- Two folding blades of a drone's propeller hang on upright steel pins in a hub. This piece holds the pins' upper ends, so that they don't bend.
- Datum: the rotor axis. Pins Ø9.95 at x ±35.
- It rests on slippery washers, Ø30, that lie on the blades. The pins end 3.6 mm above those washers.
- An M5 screw with a 15 mm washer goes into each pin from above. It must press on this piece, not on the pin, to set the blade's friction.
- Each blade pulls outward with up to 4 kN, shared between hub and this piece.
- It spins at up to 4,200 rpm in spray and dust; both ends must balance.
- 4,000 a year.

The two blades pull against each other, so a flat tie between the pins carries the load. I cut it by laser from 6061-T6 and ream the two 10 mm holes in a jig, because a laser edge is too rough for a pin fit.

The thickness is 4 mm. It stands 0.4 mm above the pins' ends, so the screws clamp the plate on the blade washers.

The outline is 102 x 36 mm with 14 mm corners, which leaves 11 mm of metal beyond each hole. A 36 x 22 mm window in the middle takes off about 8 g.

The window is also the weakest section: two strips of 7 x 4 mm, 56 mm². Half of 4 kN gives 36 MPa there. The pins fill 3.6 mm of the holes' depth, so the bearing pressure is 2,000 / (10 x 3.6) = 56 MPa. Both are low for this alloy. The shape is symmetrical about both axes, so it balances.

The part in build123d (millimetres):

```python
"""Clamp plate. Ties the two pivots together, so that each blade hangs in double shear."""

from build123d import *

PIVOT_X = 35
HUB_SIZE = (102, 36)
BUSH_D = 10
CLAMP_T = 4
CUT = Mode.SUBTRACT
HUB_CORNER = 14
CLAMP_WINDOW = (36, 22, 6)

with BuildPart() as p:
    with BuildSketch():
        RectangleRounded(*HUB_SIZE, HUB_CORNER)
        RectangleRounded(*CLAMP_WINDOW, mode=CUT)
        with Locations((-PIVOT_X, 0), (PIVOT_X, 0)):
            Circle(BUSH_D / 2, mode=CUT)
    extrude(amount=CLAMP_T)

result = p.part
```
